A vertical slide is driven by an endless toothed belt, and this part grips one strand. It sits behind the slide's flat back; the datum is that face and the line between the two pulleys. The strand runs 5.1 mm left of the line, its middle 5 mm behind the face. The belt is 6 mm wide with 2 mm pitch, and its 0.7 mm teeth face the line. It is 0.63 mm thick between teeth and cannot be cut, so it must go in from the front.

One M3 screw comes through the slide, 1 mm left of the line. A 3 x 1 mm magnet faces rearward on the line, 4.5 mm below your middle, to trip a sensor in a fixed plate 10 mm behind the face. The room ends 8.5 mm to the left and 4.1 mm to the right. At the bottom of travel a pulley flange is 7.7 mm below your middle. Pull 27 N. We build 300 a year.

An endless belt can only be pressed in edge first, so the grip is a toothed slit open toward the slide, which closes it once screwed on. Powder-printed PA12 forms the teeth without a tool.

The slit is 8 mm deep, to the belt's rear edge. Between the teeth it is 0.83 mm wide and leaves the belt 0.2 mm of play. The teeth are 0.7 mm high, so they cannot climb out and no clamping screw is needed. In 14 mm of length about seven teeth share 27 N, some 4 N each.

The block measures 14 x 11.4 x 9.3 mm. That leaves 0.7 mm to the fixed plate, to the flange and to the other strand, and 0.5 mm on the left. The M3 screw holds in a brass insert, set 2 mm below the middle. The magnet is glued into a 1 mm deep pocket in the rear face, as near the sensor as it can get.

The model, in build123d:

```python
"""Z belt clamp. Behind the Z slide, whose back closes the slit; it carries the Z home magnet.

x runs down along the belt from the clamp's middle, y to the right from the line between the pulleys, and z forward from the slide's back."""

import math
from build123d import *

CUT = Mode.SUBTRACT
INSERT_D = 4
INSERT_HOLE = 6
PRINT_PLAY = 0.3
GUIDE_H = 10
BELT_PITCH, BELT_W, BELT_BACK, BELT_LAND, TEETH = 2, 6, 0.38, 0.25, 16
BELT_TOOTH = (0.55, 1.2, 0.7)  # width at its tip and root; height
FEED = TEETH * BELT_PITCH
PITCH_R = FEED / (2 * math.pi)
Z_BELT_OUT = 10
HEAD_T = 5
CLAMP_IN = 8
CLAMP_OUT = 3.4
CLAMP_PLAY = 0.1
Z_CLAMP_L, Z_CLAMP_H, Z_CLAMP_SCREW, Z_MAGNET = 14, 9.3, (2, -1), 4.5
MAGNET_D = 3
MAGNET_T = 1


def block(x, y, z, mode=Mode.ADD):
    """A box between three pairs of limits."""
    with Locations((min(x), min(y), min(z))):
        Box(abs(x[1] - x[0]), abs(y[1] - y[0]), abs(z[1] - z[0]), align=Align.MIN, mode=mode)


def both(size):
    return -size / 2, size / 2


def belt_slit(length):
    """The belt's section along its left strand, with play: the teeth lock into the slit's wall."""
    tip, root, high = BELT_TOOTH
    land, back = BELT_LAND + CLAMP_PLAY - PITCH_R, -PITCH_R - BELT_BACK - CLAMP_PLAY
    reach = BELT_PITCH * math.ceil(length / 2 / BELT_PITCH)
    teeth = [(x + u, y) for x in range(reach, -reach - 1, -BELT_PITCH)
             for u, y in ((root / 2 + CLAMP_PLAY / 2, land), (tip / 2 + CLAMP_PLAY, land + high), (-tip / 2 - CLAMP_PLAY, land + high), (-root / 2 - CLAMP_PLAY / 2, land))]
    with BuildSketch() as slit:
        Polygon((teeth[-1][0], back), (teeth[0][0], back), *teeth, align=None)
    return slit.sketch


slit = belt_slit(Z_CLAMP_L)
with BuildPart() as clamp:
    block(both(Z_CLAMP_L), (-CLAMP_IN, CLAMP_OUT), (-Z_CLAMP_H, 0))
    with BuildSketch():
        add(slit)
    extrude(amount=-(HEAD_T + GUIDE_H - Z_BELT_OUT + BELT_W / 2), mode=CUT)
    with Locations(Z_CLAMP_SCREW):
        Hole(INSERT_D / 2, INSERT_HOLE)
    with Locations((Z_MAGNET, 0, -Z_CLAMP_H)):
        Hole((MAGNET_D + PRINT_PLAY) / 2, MAGNET_T)

result = clamp.part
```
